On each side of a robot this arm joins a drive wheel to a front caster and swings between them, from -2.9° to 4.1°. Distances are from the wheel's axle. The axle is Ø25 with a flat 10.5 mm below its centre, on which a plate is pressed by four M5 screws on 34 x 18 mm. The pivot lies 115 mm ahead and 22.5 below: a Ø20 shaft in bushes of Ø23. A caster plate bolts on 175 ahead, 2 below, with four M6 on 34 x 18. A Ø27 coil spring presses down with 190 N, 45 ahead and 18 above, round a fixed hexagon spacer of 10 mm across flats. A Ø20 buffer waits 49 behind, its top 23 below. The tyre pushes up with 300 N, 56 mm outside the arm's middle plane. The caster pushes up with 550; its swivel stands 39 mm outside that plane, and its wheel trails by 25. The motor twists with 20 N m. There is 50 mm of width. Both sides together, 200 a year.

The wheel runs true only if the axle lies parallel to the pivot shaft, so both bores must be reamed in one set-up. That points to one solid piece, milled from 6061 flat bar, 36 mm wide. It is symmetrical about its middle plane, so one piece serves both sides.

The underside beside the axle lies 10 mm below the axle's centre, so the bore breaks through it. The axle's flat then stands 0.5 mm proud, and the plate presses on the flat before it can touch the rocker.

The arm over the caster is 23 mm deep. With the caster turned forward, 550 N act 69 mm from the section beside the pivot's boss: 550 × 69 / 3,174 = 12 MPa. Turned outward, the caster pushes 64 mm outside the arm's middle plane and twists it: 550 × 64 / (0.233 × 36 × 23²) = 8 MPa of shear. Both peaks at once would make √(12² + 3 × 8²) = 18 MPa, and 6061-T6 yields at 240. The boss leaves 4.5 mm round the bush.

The spring sits in a recess of Ø28, 3 mm deep, and a Ø19 hole below lets the spacer through with room for the swing. A tail 24 mm long reaches over the buffer.

CAD program (build123d, mm):

```python
"""Rocker. The axle's flat stands 0.5 proud of its underside, for the clamp plate to press on.
x = 0 lies at the wheel's axle, y = 0 in the middle plane, and z = 0 on the floor, 85 below the axle."""

import functools
from math import radians, tan
from build123d import *

LEAD_IN = 0.5
WHEEL_D = 170
AXLE_Z = WHEEL_D / 2
CASTER_X = 175
CASTER_H = 75
INNER_BEARING = (25, 47, 12)
PIVOT_X = 115
PIVOT_Z = 62.5
ROCKER_W = 36
ROCKER_TOP = 106
ROCKER_ENDS = (-60, 205)
ROCKER_BOSS_R = 16
TAIL_X, TAIL_Z, ROCKER_FILLET, ROCKER_CORNER = -36, 71, 9, 3
SPRING_X = 45
SPRING_SEAT = (28, 3)
SPRING_PASSAGE = 19
BUSH_D = 23
CLAMP_Z = 75
CLAMP_BOLTS = (34, 18)
CLAMP_THREAD = 10
CASTER_SEAT_T = 8
ARM_BOLTS = (34, 18)
ARM_Z = CASTER_H + CASTER_SEAT_T
CLEAR = {3: 3.4, 4: 4.5, 5: 5.5, 6: 6.6, 8: 9}
PITCH = {3: 0.5, 4: 0.7, 5: 0.8, 6: 1, 8: 1.25}
FLIP = Rot(180, 0, 0)


def grid(spacing, x=0, y=0):
    """Four points about (x, y)."""
    return [(x + s * spacing[0] / 2, y + t * spacing[1] / 2) for s in (-1, 1) for t in (-1, 1)]


def turned(*points):
    """A half section (radius, z), to be revolved about z."""
    with BuildSketch(Plane.XZ) as sketch:
        Polygon(*points, align=None)
    return sketch.sketch


def tap_drill_depth(d, depth):
    return depth + 4 * PITCH[d]


@functools.cache
def tapped(d, depth):
    """A blind tapped hole down from z = 0, with its tap drill's point."""
    core, drilled = round(d - PITCH[d] + 0.01, 1) / 2, tap_drill_depth(d, depth)
    with BuildPart() as hole:
        revolve(turned((0, 0), (d / 2, 0), (d / 2, -depth), (core, -depth), (core, -drilled), (0, -drilled - core / tan(radians(59)))), Axis.Z)
    return hole.part


def facing(origin, normal, x_dir=None):
    """A place whose z points along normal."""
    return Plane(origin, x_dir=x_dir or ((0, 1, 0) if abs(normal[0]) > 0.9 else (1, 0, 0)), z_dir=normal).location


def beneath(places, by):
    """The same places, turned over, so far below."""
    return [at * Pos(0, 0, -by) * FLIP for at in places]


def level(points, z):
    return [Pos(*tuple(p)[:2], z) for p in points]


def rocker_profile():
    """Seen from the right: the tail over its buffer, the clamp's face, the pivot's boss, and the arm over the caster."""
    (rear, front), r = ROCKER_ENDS, ROCKER_BOSS_R
    hollow = [(TAIL_X + CLAMP_Z - TAIL_Z, CLAMP_Z), (PIVOT_X - r, CLAMP_Z), (PIVOT_X + r, ARM_Z)]
    corners = [(front, ARM_Z), (front, ROCKER_TOP), (rear, ROCKER_TOP), (rear, TAIL_Z), (TAIL_X, TAIL_Z)]
    with BuildSketch() as sketch:
        with BuildLine():
            Polyline((PIVOT_X + r, PIVOT_Z), hollow[2], *corners, *hollow[:2], (PIVOT_X - r, PIVOT_Z))
            ThreePointArc((PIVOT_X - r, PIVOT_Z), (PIVOT_X, PIVOT_Z - r), (PIVOT_X + r, PIVOT_Z))
        make_face()
        fillet([sketch.vertices().sort_by_distance(p)[0] for p in hollow], ROCKER_FILLET)
        fillet([sketch.vertices().sort_by_distance(p)[0] for p in corners[1:3]], ROCKER_CORNER)
    return sketch.sketch


ROCKER_BORES = [(INNER_BEARING[0], 0, AXLE_Z), (BUSH_D, PIVOT_X, PIVOT_Z)]

with BuildPart() as rocker:
    extrude(Plane.XZ * rocker_profile(), ROCKER_W / 2, both=True)
    for d, x, z in ROCKER_BORES:
        with Locations([facing((x, s * ROCKER_W / 2, z), (0, s, 0)) for s in (-1, 1)]):
            CounterSinkHole(d / 2, d / 2 + LEAD_IN, ROCKER_W, 90)
    with Locations(beneath(level(grid(CLAMP_BOLTS), CLAMP_Z), 0)):
        add(tapped(5, CLAMP_THREAD), mode=Mode.SUBTRACT)
    with Locations(grid(ARM_BOLTS, CASTER_X)):
        Hole(CLEAR[6] / 2)
    with Locations((SPRING_X, 0, ROCKER_TOP)):
        CounterBoreHole(SPRING_PASSAGE / 2, SPRING_SEAT[0] / 2, SPRING_SEAT[1], ROCKER_TOP - CLAMP_Z)

result = rocker.part
```
